An encoder on the back of a machine-tool motor needs a cover that keeps coolant out (IP65), carries the signal connector and comes off for service. The motor's rear face is the datum. From it rises a spigot 115.96 mm in diameter and 7 mm long, with a 2 mm O-ring in a groove 2 to 4.8 mm up, whose floor is 112.8 mm in diameter; four M4 threads lie on a 138 mm circle at 45 degrees. The encoder and its looped cable fill 94 mm diameter to 39 mm height. The connector points upward, centred 34 mm from the datum and seated 68 mm above the shaft axis; it has a 38.1 mm square flange, M3 screws on a 29.36 mm square, and a 27 mm body that reaches 12 mm inward. The cover may extend 90 mm rearward. Yearly need: 2,000.

I cast this in A356 in a gravity die, parted at the mouth, with a slide for the connector pad. The walls draw at 1 degree outside and 1.5 degrees inside, and the closed end is 5 mm thick. At 54 mm overall it leaves about 10 mm behind the encoder.

The mouth is bored to 116 mm for 8 mm of depth. Its first 1.5 mm opens to 117 mm, so the bore slides over the O-ring without cutting it. Four ears, 8 mm thick, take the M4 screws outside the seal.

An O-ring joint sticks after years in service, so the underside of each ear tip is cut back by 1.5 mm beyond 144 mm diameter, where a blade can lift it. The pad is 40 mm square, faced flat for a gasket, with a 30 mm cored opening for the connector body and four blind M3 threads that do not leak.

CAD program (build123d, mm):

```python
"""Encoder cover. Its mouth, z = 0, lies on the motor's rear face; z points rearward and y up."""

import math
from functools import cache
from build123d import *

FLANGE_CORNER_D = 230
BLEND_R = 1.5
COVER_X = 229
END_X = 283
COVER_L = END_X - COVER_X
STOCK = 1
DRAFT = 1
CORE_DRAFT = 2
CAST_R = 3
LEAD_IN = 0.5
PITCH = {2.5: 0.45, 3: 0.5, 4: 0.7, 5: 0.8, 8: 1.25}
TAP_DRILL = {2.5: 2.05, 3: 2.5, 4: 3.3, 5: 4.2, 8: 6.8}
CLEAR = {2.5: 2.9, 3: 3.4, 4: 4.5, 5: 5.5, 8: 9}
PEDESTAL_R = 3
PEDESTAL_DRAFT = 1.5
PEDESTAL_BORE_DRAFT = 3
COVER_SPIGOT_D = 116
COVER_SPIGOT_L = 7
COVER_D, PAD_X, PAD_W, PAD_TOP = 123, 263, 40, 68
COVER_ROOM_D, COVER_WALL, COVER_ROOM_DRAFT, PAD_BORE = 114, 5, 1.5, 30
COVER_SCREW = 4
COVER_CIRCLE = 138
EAR_W = 13
EAR_T = 8
PRY_D, PRY_H = 144, 1.5  # a blade goes under the tip of each ear
COVER_EDGE_R, COVER_RIB_ANGLE, COVER_RIB_CIRCLE, COVER_RIB_D, COVER_RIB_L = 3, 15, 118, 12, 50
SIGNAL = dict(flange=38.1, holes=29.36, plate=2.5, thread=31.75, length=19, back=27, pin=1.6, cap=17,
              pins=[(v.position.X, v.position.Y) for v in [*PolarLocations(9, 11), *PolarLocations(4.5, 6)]])
RECEPTACLE_SCREW = 3
RECEPTACLE_THREAD = 8


def tan(degrees):
    return math.tan(math.radians(degrees))


def level(z):
    return Plane.XY.offset(z)


def upright(height, z):
    """The plane of a receptacle's seat, so high above the axis."""
    return Plane(origin=(0, height, z), x_dir=(1, 0, 0), z_dir=(0, 1, 0))


def half_section(*points):
    """A turned outline from (diameter, z), or (diameter, z, radius) at a rounded corner."""
    with BuildSketch(Plane.XZ) as sketch:
        Polygon(*[(p[0] / 2, p[1]) for p in points], align=None)
        for d, z, radius in (p for p in points if len(p) > 2):
            fillet(sketch.vertices().sort_by_distance((d / 2, z, 0))[0], radius)
    return sketch.sketch


def drill_depth(size, thread):
    return thread + 3 * PITCH[size]


@cache
def tapped(size, thread):
    """A blind tapped hole, from z = 0 downward."""
    core, depth = TAP_DRILL[size], drill_depth(size, thread)
    with BuildPart() as hole:
        revolve(half_section((0, 0), (size, 0), (size, -thread), (core, -thread), (core, -depth),
                             (0, -depth - core / 2 / tan(70))), Axis.Z)
    return hole.part


SWING = FLANGE_CORNER_D + 6


def lead_way(seat, bore, depth):
    """The cored hole under a receptacle"""
    with BuildPart() as way:
        with BuildSketch(seat.offset(STOCK)):
            Circle(bore / 2)
        extrude(amount=-depth, taper=PEDESTAL_BORE_DRAFT)
    return way.part


def pedestal(seat, width, depth):
    """The square seat of a receptacle; its rear side is faced with the piece's end."""
    foot = width + 2 * depth * tan(PEDESTAL_DRAFT)
    with BuildPart() as block:
        with BuildSketch(seat.offset(-depth)):
            with Locations((0, -STOCK / 2)):
                RectangleRounded(foot, foot + STOCK, PEDESTAL_R + depth * tan(PEDESTAL_DRAFT))
        extrude(amount=depth + STOCK, taper=PEDESTAL_DRAFT)
        split(bisect_by=level(seat.origin.Z + width / 2 + STOCK), keep=Keep.BOTTOM)
    return block.part


PAD_DEPTH = 14
SIGNAL_WAY_L = 18
PAD = upright(PAD_TOP, PAD_X - COVER_X)
COVER_SEAT = [(COVER_SPIGOT_D + 2 * LEAD_IN, 0), (COVER_SPIGOT_D, 1.5), (COVER_SPIGOT_D, COVER_SPIGOT_L + 1)]


def cover_room():
    """Room for the encoder"""
    floor = COVER_L - COVER_WALL
    with BuildPart() as room:
        revolve(half_section((0, -STOCK), (COVER_ROOM_D, -STOCK), (COVER_ROOM_D - 2 * tan(COVER_ROOM_DRAFT) * floor, floor, CAST_R),
                             (0, floor)), Axis.Z)
    return room.part


@cache
def cover_casting():
    """Gravity die casting, parted at its mouth; a slide forms the pad."""
    with BuildPart() as casting:
        with BuildSketch(level(-STOCK)):
            Circle(COVER_D / 2)
        extrude(amount=COVER_L + 2 * STOCK, taper=DRAFT)
        fillet(casting.edges().sort_by(Axis.Z)[-1], COVER_EDGE_R)
        # Four ears for its screws
        with BuildSketch(level(-STOCK)):
            with PolarLocations(COVER_CIRCLE / 2 - EAR_W / 2, 4, 45):
                SlotCenterToCenter(EAR_W, EAR_W)
        extrude(amount=EAR_T + STOCK, taper=CORE_DRAFT)
        fillet(casting.edges(Select.NEW), BLEND_R)
        add(pedestal(PAD, PAD_W, PAD_DEPTH))
        fillet([e for e in casting.edges(Select.NEW) if e.center().Z < COVER_L + STOCK - 0.1], BLEND_R)
        # A rib on each side of an ear, which fades toward the rear
        for side in (-1, 1):
            with Locations(level(-STOCK)), PolarLocations(COVER_RIB_CIRCLE / 2, 4, 45 + side * COVER_RIB_ANGLE):
                Cone(COVER_RIB_D / 2, BLEND_R, COVER_RIB_L, align=(Align.CENTER, Align.CENTER, Align.MIN))
        add(cover_room(), mode=Mode.SUBTRACT)
        add(lead_way(PAD, PAD_BORE, SIGNAL_WAY_L), mode=Mode.SUBTRACT)
    return casting.part


with BuildPart() as cover:
    add(cover_casting())
    split(bisect_by=level(COVER_L), keep=Keep.BOTTOM)
    # Pry gaps under the ears, mouth, and the bore for the O-ring
    revolve(half_section((0, -3), (SWING, -3), (SWING, PRY_H), (PRY_D, PRY_H), (PRY_D, 0), *COVER_SEAT, (0, COVER_SEAT[-1][1])),
            Axis.Z, mode=Mode.SUBTRACT)
    with PolarLocations(COVER_CIRCLE / 2, 4, 45):
        Hole(CLEAR[COVER_SCREW] / 2)
    # Seat of the signal receptacle
    split(bisect_by=PAD, keep=Keep.BOTTOM)
    with Locations(PAD), GridLocations(SIGNAL["holes"], SIGNAL["holes"], 2, 2):
        add(tapped(RECEPTACLE_SCREW, RECEPTACLE_THREAD), mode=Mode.SUBTRACT)

result = cover.part
```
